Battery packs slide about on a drone's smooth deck unless something grips them. We need a layer to go between deck and pack, 4,000 a year.

Positions are from the middle of the deck's row of windows under one pack, x toward the deck's outer edge:

- The windows are 46 wide. One is 62 long, at y = 0, and two are 44 long, at y = ±60. They should stay open.
- The pack covers x from -33.5 to 58.5 and y from -93.5 to 88. It weighs 1.9 kg and is strapped down; it sees 3 g.
- Flush deck screws, heads 6.8 across, lie at x = 31, y = ±21 and ±78. They must come out with the layer in place.
- The layer is glued to the deck and must stay put from -10 to 40 °C.

This is a flat layer with a shaped outline, so it is die-cut from 1.5 mm sheet. EPDM rubber grips the pack's sleeve and stands heat, cold and weather. Plain glue holds poorly on it, so the pad is stuck down with a cyanoacrylate made for EPDM, after pad and deck are wiped with isopropanol.

The pad is 60 x 178, a frame that follows the deck's solid parts. Its three openings are 48 wide, 1 larger all round than the windows, so a pad glued slightly askew still doesn't hang into them. That leaves strips of 6 at sides and ends and bars of 5 between the openings. The rubber's area is about 3,100 mm², and the pack's own weight presses it with only 6 kPa, so the grip comes mainly from the straps.

The outer edge would cover part of each screw head. Four notches, 8 wide and 3 deep, clear the heads by 0.6. Beside them the strip is 3 wide, with rounded inner corners against tearing.

The part in build123d (millimetres):

```python
"""Grip pad. A rubber frame under each pack"""

from build123d import *

SIDES = (1, -1)
CORNER = 5
DECK_POSTS = [(sx * 72, sy * y) for sx in SIDES for sy in SIDES for y in (78, 21)]
DECK_WINDOW_X, DECK_WINDOW_WIDE, DECK_WINDOWS = 41, 46, [(0, 62), (60, 44), (-60, 44)]
GRIP, GRIP_SIZE, GRIP_WINDOW, GRIP_NOTCH = 1.5, (60, 178), 2, 8


def grip_outline():
    """Corners and their radii; the outer edge is notched round the deck screws."""
    x, y = (size / 2 for size in GRIP_SIZE)
    floor, half = DECK_POSTS[0][0] - DECK_WINDOW_X - GRIP_NOTCH / 2, GRIP_NOTCH / 2
    notches = [corner for at in sorted({y for _, y in DECK_POSTS}) for corner in ((x, at - half, 0.5), (floor, at - half, 2), (floor, at + half, 2), (x, at + half, 0.5))]
    return [(-x, -y, CORNER), (x, -y, CORNER), *notches, (x, y, CORNER), (-x, y, CORNER)]


corners = grip_outline()
with BuildPart() as pad:
    with BuildSketch():
        with BuildLine():
            FilletPolyline(*[(x, y) for x, y, _ in corners], radius=[r for _, _, r in corners], close=True)
        make_face()
        for y, long in DECK_WINDOWS:
            with Locations((0, y)):
                RectangleRounded(DECK_WINDOW_WIDE + GRIP_WINDOW, long + GRIP_WINDOW, CORNER, mode=Mode.SUBTRACT)
    extrude(amount=GRIP)

result = pad.part
```
